A finger-pressed latch holds a data jack in its panel and also stops the jack's upper jaw when that is opened. Take y from the jack's face and z from its centre line. The housing offers a T-slot, open at the rear: 10.7 mm wide at z 7.6 to 8.7 from y 15.95, with a 9.1 mm opening above it from y 17.05; a block closes it at y 19.5. The nose's roof lies at z 8.1, rising to 9.7 behind y 15. The panel's front face is at y 8.8 and its opening's upper edge at z 11.3; the jack is pushed in from behind with at most 40 N. The open jaw presses with 63 N, square on a 45° plane through y 18.8, z 10.0 and y 19.3, z 10.5. It works indoors at -40 to 70 °C, in a V-0 material, and 1,000,000 are made a year.

The latch has to bend each time it passes the panel, so I mould it in PC V0, with slides for the room under the beam and under the rear beak.

Two teeth rise to z 12.8, so the panel's edge bends them down by 1.5. Their ramps start right at the tip and climb at 43°; I estimate a push of 25 N. The tip keeps about 0.3 above the nose's roof. Behind the teeth the beam's top is at z 11.75, so it stays bent by 0.45 in the panel and takes up play.

The foot is a wedge, 1.0 thick in front and 1.1 at the rear. It bears on the slot's roof and, at its heel, on the floor, so the tip can't rock upward.

The beak's underside lies on the 45° plane. The neck is 9 wide and 1.2 thick: 107 N·mm / 2.16 mm³, plus 4 MPa of tension, gives 54 MPa. That is near PC's yield and acceptable only briefly. It also leaves out the notch: this tension peaks at the neck's rear corner on the foot, and PC cracks from sharp corners. So that corner has a radius of 0.5, for which the foot's 0.6 behind the neck leaves room. The peak then lies at the radius's upper end, at z 9.2, where 85 N·mm / 2.16 mm³, plus 4 MPa, gives 43 MPa. A notch factor of about 1.25 brings that back to 54 MPa, so the neck still bears this load only briefly.

CAD program (CadQuery, mm):

```python
"""Panel latch."""

import math

import cadquery as cq

PLAY = 0.1
PANEL_FRONT = 8.8
HOUSING_L = 19.4
JAW_Z = 10.4
ROOF_Z = 9.1
CUTOUT_Y = 20.3
CORNER_R = 1
PIVOT_Y, PIVOT_Z, SWING = 17.1, 8.2, 45
CLAW_Y = 19.7
CLAW_Z = 8.3
LATCH_TIP, LATCH_ROOT, LATCH_REAR, LATCH_TIP_W, LATCH_ROOT_W = 5.7, 17.6, 19.3, 8.7, 11.1
LATCH_TOP, LATCH_T, LATCH_HEEL, LATCH_R = 11.75, 1.15, 10.3, 0.25
LATCH_TIP_Z, LATCH_TIP_R = 10.41, 0.12  # low and keen, so that the panel's edge lands on the ramps
LIP_Z = 11.5  # the lip between the teeth is thick enough to fill
LATCH_UNDERSIDE = [(LATCH_TIP, LATCH_TIP_Z), (LATCH_ROOT, LATCH_HEEL)]
TOOTH_Z, TOOTH_GAP, TOOTH_LAND = 12.8, 3.8, 0.55
ARROW_Y, ARROW_L, ARROW_HEAD, ARROW_W, ARROW_SHAFT, ARROW_DEPTH = 10.3, 5.4, 1.8, 3, 1.1, 0.25
FOOT_W, FOOT_T, FOOT_Z, FOOT_Y = 10.6, 1, 7.65, 16
FOOT_TOP = FOOT_Z + FOOT_T + PLAY / 2
NECK_W = 9
NECK_R = 0.7
NECK_FOOT_R = 0.5  # the neck's rear corner on the foot, where the open jaw's pull peaks


def swung(y, z):
    """Where a point of the upper jaw lies when the jaw is open."""
    a = math.radians(SWING)
    dy, dz = y - PIVOT_Y, z - PIVOT_Z
    return PIVOT_Y + dy * math.cos(a) - dz * math.sin(a), PIVOT_Z + dy * math.sin(a) + dz * math.cos(a)


HEEL = [swung(CLAW_Y - PLAY, CLAW_Z), swung(CUTOUT_Y - PLAY / 2, CLAW_Z), swung(CUTOUT_Y - PLAY / 2, (ROOF_Z + JAW_Z) / 2 - PLAY)]

# Beam; its two teeth, ramped right from the tip, catch the keystone opening's upper edge
side = (
    cq.Sketch()
    .polygon([*LATCH_UNDERSIDE, *HEEL, (PANEL_FRONT, LATCH_TOP), (PANEL_FRONT, TOOTH_Z),
              (PANEL_FRONT - TOOTH_LAND, TOOTH_Z), LATCH_UNDERSIDE[0]])
    .vertices(cq.selectors.NearestToPointSelector((*HEEL[-1], 0))).fillet(CORNER_R).reset()
    .vertices(">Y").fillet(LATCH_R).reset()
    .vertices("<X").fillet(LATCH_TIP_R).reset()
)
plan = (
    cq.Workplane("XY")
    .polyline([(-LATCH_TIP_W / 2, LATCH_TIP), (LATCH_TIP_W / 2, LATCH_TIP),
               (LATCH_ROOT_W / 2, LATCH_REAR), (-LATCH_ROOT_W / 2, LATCH_REAR)])
    .close()
    .extrude(TOOTH_Z)
)
latch = cq.Workplane("YZ").placeSketch(side).extrude(LATCH_ROOT_W, both=True).intersect(plan)
latch = latch.faces("<X or >X").edges().fillet(LATCH_R / 3)
gap = (
    cq.Workplane("YZ")
    .polyline([(LATCH_TIP, LIP_Z), (PANEL_FRONT, LATCH_TOP), (PANEL_FRONT, TOOTH_Z), (LATCH_TIP, TOOTH_Z)])
    .close()
    .extrude(TOOTH_GAP / 2, both=True)
)
latch = latch.cut(gap)

# Sunk arrow
arrow = (
    cq.Workplane("XY", origin=(0, ARROW_Y, LATCH_TOP - PLAY - ARROW_DEPTH))
    .polyline([(0, 0), (ARROW_W / 2, ARROW_HEAD), (ARROW_SHAFT / 2, ARROW_HEAD), (ARROW_SHAFT / 2, ARROW_L),
               (-ARROW_SHAFT / 2, ARROW_L), (-ARROW_SHAFT / 2, ARROW_HEAD), (-ARROW_W / 2, ARROW_HEAD)])
    .close()
    .extrude(1)
)
latch = latch.cut(arrow)

# Neck and foot. The foot is a wedge: it lies on its slot's roof and its heel on the floor, so the tip can't rock upward
neck = (
    cq.Sketch()
    .polygon([(LATCH_ROOT, FOOT_TOP - PLAY), (HOUSING_L, FOOT_TOP - PLAY), (HOUSING_L, FOOT_TOP),  # sunk into the foot
              (HEEL[0][0], FOOT_TOP), HEEL[0], (LATCH_ROOT, LATCH_HEEL + LATCH_T / 2),
              (LATCH_ROOT - 1, LATCH_HEEL + PLAY), LATCH_UNDERSIDE[-1], (LATCH_ROOT, FOOT_TOP - PLAY)])
    .vertices(cq.selectors.NearestToPointSelector((*LATCH_UNDERSIDE[-1], 0))).fillet(NECK_R).reset()
    .vertices(cq.selectors.NearestToPointSelector((HEEL[0][0], FOOT_TOP, 0))).fillet(NECK_FOOT_R).reset()
)
latch = latch.union(cq.Workplane("YZ").placeSketch(neck).extrude(NECK_W / 2, both=True))
foot = (
    cq.Workplane("YZ")
    .polyline([(FOOT_Y, FOOT_TOP), (FOOT_Y, FOOT_TOP - FOOT_T), (HOUSING_L, FOOT_TOP - FOOT_T - PLAY), (HOUSING_L, FOOT_TOP)])
    .close()
    .extrude(FOOT_W / 2, both=True)
)
result = latch.union(foot)
```
